Liquid tank for a spraying drone: 30 litres, up to 37.2 kg.

Axes: x aft and y right from the frame's centre, z from the ground.

- Two rails carry it: tops at z = 577, centred on y = ±180, 30 mm wide. Fixing points at x = -105 and 40 on each. Pads and bosses need 9 mm above the rails.
- Between the rails: cross members' faces at x = -147 and 74, from z = 517 to 577; cables fill the space beyond y = ±151.
- Above the rails: electronics pod at x = -171, battery at x = 103, its corner bumpers at x = 101.
- Whole aircraft under 900 mm high.
- Filler cap: runs on a 104 mm neck with a 7 mm pitch thread; its sponge gasket covers 94 to 108 mm. A strainer 87.6 mm across hangs in the neck.
- Level probe, 440 mm long, at (-36, -50), and bottom outlet at (-36, 0): 25 mm holes.
- Peak acceleration 16.5 m/s²; vented to within 0.05 bar.
- Pesticides, fertiliser, sun; rinsed daily.
- 1,000 a year.

The volume doesn't fit between the rails alone, so the tank has two parts. A head of 264 × 448 mm rests on the rails, and a well of 217 × 300 mm drops through the frame to z = 245. Together they hold about 31 l inside 3 mm walls.

HDPE stands the chemicals, and in a UV-stabilised grade the sun too. Rotation moulding makes the hollow in one piece, and its mould costs less than a blow mould, which 1,000 a year would hardly repay.

The floor slopes from all sides to a flat middle round the outlet, so little liquid stays behind. Three grooves in each side of the well stiffen these two walls. They run along the mould's pull.

The well's front and back, 300 mm wide, stand 2 mm from the cross members. With a full tank the liquid presses on their middle with 3.2 kPa. A plain sheet of 3 mm HDPE (1,000 MPa) bulges about 5 mm there, and 2 to 3 mm at z = 517, where it would rub on the members' lower edges. So front and back each have a band sunk 7 mm deep from z = 505 to 568, which makes the gap at that height 9 mm. At the peak acceleration a plain sheet would bulge 3 × 16.5 / 9.81 = 5 mm there, which still leaves 4 mm. Above the bands the shoulder holds the walls, and they bulge less than 1 mm. Below the members they still bulge about 5 mm, where nothing stands in the way.

The bands are 250 mm long at their mouths and end short of the well's corners, which stay whole. Their edges slope at 45°, so they leave the mould. The two take 0.25 l, and the tank still holds about 31 l.

The neck leans 25° to the right, toward the person filling. Its rim is moulded 0.6 mm high and faced, which removes the parting line from the gasket's seat. An 88 mm mouth passes the strainer. The mouth and both 25 mm ports are cut after moulding. The shoulder over the rails stays unpierced.

The model, in CadQuery:

```python
"""Tank."""

import math
import cadquery as cq

TANK_WALL, TANK_MID, TANK_SHOULDER, TANK_TOP, TANK_BOTTOM = 3, -36, 586, 706, 245
TANK_FRONT, TANK_REAR, TANK_HALF, WELL_FRONT, WELL_REAR, WELL_HALF = -166, 98, 224, -145, 72, 150
TANK_GROOVES = (498, 452, 408)
TANK_BAND = (118, 505, 568)   # a sunk band in the well's front and back, clear of the cross members: its floor's half length, lower and upper edge
TANK_PANEL, TANK_WAIST, TANK_SINK, NECK_BLEND = (145, 604, 654), (532, 568), 7, 12   # a sunk panel in the head's front, and a sunk band in each side of the well
NECK_Y, NECK_Z, NECK_LEAN, NECK_D, NECK_PITCH, NECK_THREAD, NECK_L = 189, 755, 25, 104, 7, 16, 88
GAUGE_Y = -50
TANK_PORT_D = 25
BOTH = (-1, 1)


def mirrored(points):
    """Corners (x, y) and their images about y = 0, in order round an outline."""
    return [*points, *[(x, -y) for x, y in reversed(points)]]


def walls(plan):
    """Upright facets round an anticlockwise plan."""
    return [((a[0], a[1], 0), (b[1] - a[1], a[0] - b[0], 0)) for a, b in zip(plan, plan[1:] + plan[:1])]


def between(low, high):
    return [((0, 0, low), (0, 0, -1)), ((0, 0, high), (0, 0, 1))]


def slope(a, b):
    """The facet through the side-view points (x, z) a and b; outside lies to the left of a to b."""
    return (a[0], 0, a[1]), (a[1] - b[1], 0, b[0] - a[0])


def flanks(a, b):
    """The facets on both sides through the end-view points (y, z) a and b."""
    return [((0, s * a[0], a[1]), (0, s * (a[1] - b[1]), b[0] - a[0])) for s in BOTH]


def faceted(facets, edge, inset=0.0):
    """A convex body from its facets (point, outward normal), with its edges rounded, drawn in by inset."""
    core = cq.Workplane("XY").box(2400, 2400, 2400)
    for point, normal in facets:
        way = cq.Vector(*normal).normalized()
        plane = cq.Plane(cq.Vector(*point) - way * edge, None, way)
        core = core.cut(cq.Workplane(plane).rect(8000, 8000).extrude(8000))
    skin = core.solids().val().shell([], edge - inset)
    outer = max(skin.Shells(), key=lambda shell: shell.Area())
    return cq.Workplane(obj=cq.Solid.makeSolid(outer))


NECK = cq.Location(cq.Vector(TANK_MID, NECK_Y, NECK_Z), cq.Vector(1, 0, 0), -NECK_LEAN)
MOUTH_D, RIM_STOCK = 88, 0.6   # the rim is moulded high and faced, which takes the parting line off the gasket's seat


def octagon(front, rear, half, corner):
    return mirrored([(rear, half - corner), (rear - corner, half), (front + corner, half), (front, half - corner)])


def at_shoulder(edge, z):
    """Whether an edge lies where the well meets the underside of the head."""
    c = edge.Center()
    return abs(c.z - z) < 0.1 and WELL_FRONT - 1 < c.x < WELL_REAR + 1 and abs(c.y) < WELL_HALF + 1


def at_neck_root(edge):
    """Whether an edge lies where the neck's flare meets the head."""
    x, y, z = (NECK.inverse * cq.Location(edge.positionAt(0.5))).toTuple()[0]
    return edge.geomType() not in ("LINE", "CIRCLE") and math.hypot(x, y) < NECK_D / 2 + 10 and z > 1 - NECK_L


def tank_body(inset=0.0):
    """A wide head that rests on the rails, a well that drops through the frame, and a leaning neck."""
    head = [*walls(octagon(TANK_FRONT, TANK_REAR, TANK_HALF, 20)), *between(TANK_SHOULDER, TANK_TOP), *flanks((178, TANK_TOP), (TANK_HALF, 680)),
            slope((TANK_FRONT, 670), (-114, TANK_TOP)), slope((52, TANK_TOP), (TANK_REAR, 668))]
    well = [*walls(octagon(WELL_FRONT, WELL_REAR, WELL_HALF, 16)), *between(TANK_BOTTOM, TANK_SHOULDER + 30), *flanks((WELL_HALF, 285), (45, TANK_BOTTOM)),
            slope((-85, TANK_BOTTOM), (WELL_FRONT, 272)), slope((WELL_REAR, 272), (12, TANK_BOTTOM))]
    body = faceted(head, 12, inset).union(faceted(well, 12, inset))
    body = body.edges().filter(lambda e: at_shoulder(e, TANK_SHOULDER + inset)).fillet(5 + inset)

    neck = (
        cq.Workplane("XZ")
        .polyline([(0, RIM_STOCK - inset), (NECK_D / 2 - inset, RIM_STOCK - inset), (NECK_D / 2 - inset, 52 - NECK_L),
                   (NECK_D / 2 + 8 - inset, -NECK_L), (0, -NECK_L)])
        .close()
        .revolve(360, (0, 0, 0), (0, 1, 0))
    )
    if inset:
        neck = neck.faces(">Z").edges().fillet(0.8 * inset)
    body = body.union(cq.Workplane(obj=neck.val().moved(NECK)))
    body = body.edges().filter(at_neck_root).fillet(NECK_BLEND + inset)

    # they run out at both ends, along the mould's pull
    grooves = (
        cq.Workplane("YZ", origin=(TANK_MID, 0, 0))
        .pushPoints([(s * (WELL_HALF + 10), z) for z in TANK_GROOVES for s in BOTH])
        .circle(16 + inset)
        .extrude(WELL_REAR - WELL_FRONT, both=True)
    )
    body = body.cut(grooves)

    (low, high), (half, under, over), floor = TANK_WAIST, TANK_PANEL, WELL_HALF - TANK_SINK
    for s in BOTH:
        body = body.cut(faceted([((0, s * floor, 0), (0, -s, 0)), ((0, s * floor, high), (0, -s, 1)), ((0, s * floor, low), (0, -s, -1)),
                                 ((0, s * (WELL_HALF + 5), 0), (0, s, 0))], 5, -inset))
    rim = [((TANK_FRONT, y, z), (0.6, *out)) for y, z, out in ((half, 0, (1, 0)), (-half, 0, (-1, 0)), (0, over, (0, 1)), (0, under, (0, -1)))]
    body = body.cut(faceted([*rim, ((TANK_FRONT + TANK_SINK, 0, 0), (1, 0, 0)), ((TANK_FRONT - 20, 0, 0), (-1, 0, 0))], 6, -inset))
    half, low, high = TANK_BAND
    for wall, s in ((WELL_FRONT, -1), (WELL_REAR, 1)):   # these bands end short of the corners, and slope to leave the mould
        floor = wall - s * TANK_SINK
        rim = [((floor, y, z), (-s, *out)) for y, z, out in ((half, 0, (1, 0)), (-half, 0, (-1, 0)), (0, high, (0, 1)), (0, low, (0, -1)))]
        body = body.cut(faceted([*rim, ((floor, 0, 0), (-s, 0, 0)), ((wall + 10 * s, 0, 0), (s, 0, 0))], 5, -inset))
    return body


def helical(section, turn):
    """A right-handed ridge on the neck's thread, from angle 0 through another; the section (radius, height) is that at angle 0."""
    path = cq.Wire.makeHelix(NECK_PITCH, NECK_PITCH * turn / 360, NECK_D / 2)
    ridge = cq.Workplane("XZ").polyline(section).close().sweep(cq.Workplane(obj=path), isFrenet=True)
    return ridge.translate((0, 0, -NECK_THREAD))


RIDGE_H, RIDGE_FLANK = 2.5, 0.4
NECK_RIDGE = [(NECK_D / 2 + out, s * (1.7 - RIDGE_FLANK * out)) for out, s in ((-0.5, -1), (RIDGE_H, -1), (RIDGE_H, 1), (-0.5, 1))]


def tank_outside():
    return tank_body().union(cq.Workplane(obj=helical(NECK_RIDGE, 540).val().moved(NECK)))


def tank_moulding():
    return tank_outside().cut(tank_body(TANK_WALL))


gauge_port = cq.Workplane("XY", origin=(TANK_MID, GAUGE_Y, TANK_TOP)).circle(TANK_PORT_D / 2).extrude(6, both=True)
bottom_port = cq.Workplane("XY", origin=(TANK_MID, 0, TANK_BOTTOM)).circle(TANK_PORT_D / 2).extrude(6, both=True)
mouth = cq.Workplane(cq.Plane(NECK)).circle(MOUTH_D / 2).extrude(6, both=True)
facing = cq.Workplane(cq.Plane(NECK)).circle(NECK_D / 2 + 1).extrude(2 * RIM_STOCK)

result = tank_moulding().cut(gauge_port).cut(bottom_port).cut(mouth).cut(facing)
```
